Housing for a sprung castor at the rear of a teaching robot; 300 a year. All heights count from the top face of the robot's 10 mm base, on the castor's axis.

- The base has a hole of 32.3 mm, and two 3.6 mm holes for M3 screws, 21.5 mm to the left and right.
- An aluminium plunger, 28 mm across, slides in the housing. Standing, its top is at +9.
- The castor's rim, 31 mm across, is at −15 and must stop after rising 11.
- A spring, 13.5 mm outside, stands on the plunger and is 23 long when fitted.
- A shoulder screw, 8 x 30 with a 13 mm head, stands on the plunger's top. Its head must stop the plunger after a drop of 3.
- Upward load: up to 36 N.
- A panel stands 18.5 mm ahead of the axis, with a notch 38 wide and 5 high. The base ends 27 mm behind the axis.
- It must run without grease.

Dry sliding against aluminium points to acetal, and the round shape to turning.

One piece does the guiding and both stops. The bore is 28.3 mm. A spigot reaches 4 mm down into the base's hole: it centres the guide, and its end stops the castor's rim after 11 mm. The roof's underside is at 32, which gives the spring its 23 mm. The roof is 4 mm thick, so its top is at 36, and the screw's head, at 39, lands on it after 3 mm. The screw passes through an 8.3 mm hole.

The barrel is 32 mm outside, a wall of 1.85 mm, and clears the panel by 2.5 mm. The flange is 50 across and 4 thick. It passes under the notch and ends 2 mm inside the base's edge. Two M3 screws through it hold against the upward push, 18 N each.

CAD program (CadQuery, mm):

```python
"""Castor guide. The flange lies on the base at z = 0. The castor's rim stops on the spigot's end, and the shoulder screw's head on the roof."""

import cadquery as cq

M3_HOLE = 3.4
BASE_T = 10
BASE_Z = 14.5
DECK_Z = BASE_Z + BASE_T
HUB_CHAMFER = 0.5
CASTOR_OUT = 9.5
RISE, DROP = 11, 3  # the rear castor's travel
PLUNGER_D = 28
PLUNGER_L = 24
SHOULDER_D = 8
SHOULDER_L = 30
GUIDE_D = 32
GUIDE_FLANGE_D = 50
GUIDE_WALL = 4
GUIDE_PCD = 43
GUIDE_PLAY = 0.3
SPRING_L = SHOULDER_L - GUIDE_WALL - DROP
GUIDE_SPIGOT, GUIDE_H = DECK_Z - CASTOR_OUT - RISE, CASTOR_OUT + PLUNGER_L + SPRING_L + GUIDE_WALL - DECK_Z  # below and above the base's top
EDGE_BREAK = 0.3

c, outside, flange, foot = HUB_CHAMFER, GUIDE_D / 2, GUIDE_FLANGE_D / 2, -GUIDE_SPIGOT
bore, eye, roof = (PLUNGER_D + GUIDE_PLAY) / 2, (SHOULDER_D + GUIDE_PLAY) / 2, GUIDE_H - GUIDE_WALL
guide = (
    cq.Workplane("XZ")
    .polyline([
        (bore + EDGE_BREAK, foot), (outside - EDGE_BREAK, foot), (outside, foot + EDGE_BREAK), (outside, 0), (flange, 0), (flange, GUIDE_WALL - c),
        (flange - c, GUIDE_WALL), (outside, GUIDE_WALL), (outside, GUIDE_H - c), (outside - c, GUIDE_H), (eye, GUIDE_H), (eye, roof), (bore, roof),
        (bore, foot + EDGE_BREAK),
    ])
    .close()
    .revolve(360, (0, 0), (0, 1))
)
screw_holes = cq.Workplane("XY").polarArray(GUIDE_PCD / 2, 0, 360, 2).circle(M3_HOLE / 2).extrude(GUIDE_WALL)

result = guide.cut(screw_holes)
```
